Under a floor robot lies a battery bay, open downward, and it needs a cover that a service shop can remove. Origin: the bay's middle, level with the belly; z is up into the robot.

The opening is 154.6 × 58.6 mm with corners of about R 4, and has no ledge. Two screw bosses for 2.9 mm screws end at z 5, at (72, −20) and (−72, 20). The pack is a stiff block of three rows of lithium cells along x, at y −18.8, 0 and 18.8, and ±67 long. Its underside is at z 3.55, its top is 0.15 mm below the bay's roof at z 24, and it weighs 350 g. Being set down hard gives 5 g, so 17 N.

Nothing may stand below the belly, which slides over ramps. The pack must not rattle. 200,000 robots a year, one cover each.

Lithium cells lie directly on this part, so it is moulded in PC-ABS V0.

The plate is 2 mm thick and flush with the belly, with about 0.2 mm of gap all round. Since there is no ledge, the two screws alone carry it. At each, a boss rises to z 5 and meets the bay's own boss. A counterbore 3 mm deep hides the 2.4 mm screw head, with 2 mm of plastic left under it.

Three ribs at y −18, 0 and 18 run under the three rows of cells. They end at z 3.5, 0.05 mm below the pack, so it can hardly move up or down. They also stiffen the plate lengthwise.

The pack is much stiffer than the plate. If the plate sags, the load moves to the ribs' ends at x ±60. The farthest is 40 mm from its screw, so at worst 8.5 N × 40 mm = 340 N mm acts. A strip of plate 20 mm wide takes that at 26 MPa, which PC-ABS stands. Two screws are enough.

CAD program (CadQuery, mm):

```python
"""Battery cover, drawn in the robot's coordinates: the brief's origin lies at (0, -82, 10)."""

import math
import cadquery as cq

DRAFT = 0.7
WALL = 2.0
CLEAR = 3.3
BELLY = 10
BAY = (-77, 77, -111, -53)
COVER_SCREWS = [(72, -102), (-72, -62)]


def tan(a): return math.tan(math.radians(a))


def grown(box, by): return box[0] - by, box[1] + by, box[2] - by, box[3] + by


def post(x, y, d, z0, z1, draft=DRAFT):
    """A round post, d across at z0, that narrows toward z1."""
    return cq.Solid.makeCone(d / 2, d / 2 - (z1 - z0) * tan(draft), z1 - z0, cq.Vector(x, y, z0))


def rib(a, b, tip, root, t=1.3, draft=0.55):
    """A rib along x from a to b, t thick at its tip."""
    spread = 2 * (tip - root) * tan(draft)
    return (
        cq.Workplane("XY", origin=((a[0] + b[0]) / 2, a[1], root))
        .rect(b[0] - a[0] + spread, t + spread)
        .extrude(tip - root, taper=draft)
    )


x0, x1, y0, y1 = grown(BAY, 0.05)
cover = (
    cq.Workplane("XY", origin=((x0 + x1) / 2, (y0 + y1) / 2, BELLY))
    .box(x1 - x0, y1 - y0, WALL, centered=(True, True, False))
    .edges("|Z")
    .fillet(3.8)
)

for x, y in COVER_SCREWS:
    cover = cover.union(cq.Workplane(obj=post(x, y, 9.4, BELLY + 1, BELLY + 5)))
for y in (-100, -82, -64):
    cover = cover.union(rib((-60, y), (60, y), BELLY + 3.5, BELLY + 1))

for x, y in COVER_SCREWS:
    cover = cover.cut(cq.Workplane(obj=post(x, y, 6.4, BELLY, BELLY + 3)))
screw_holes = (
    cq.Workplane("XY", origin=(0, 0, BELLY))
    .pushPoints(COVER_SCREWS)
    .circle(CLEAR / 2)
    .extrude(5)
)
cover = cover.cut(screw_holes)

result = cover
```
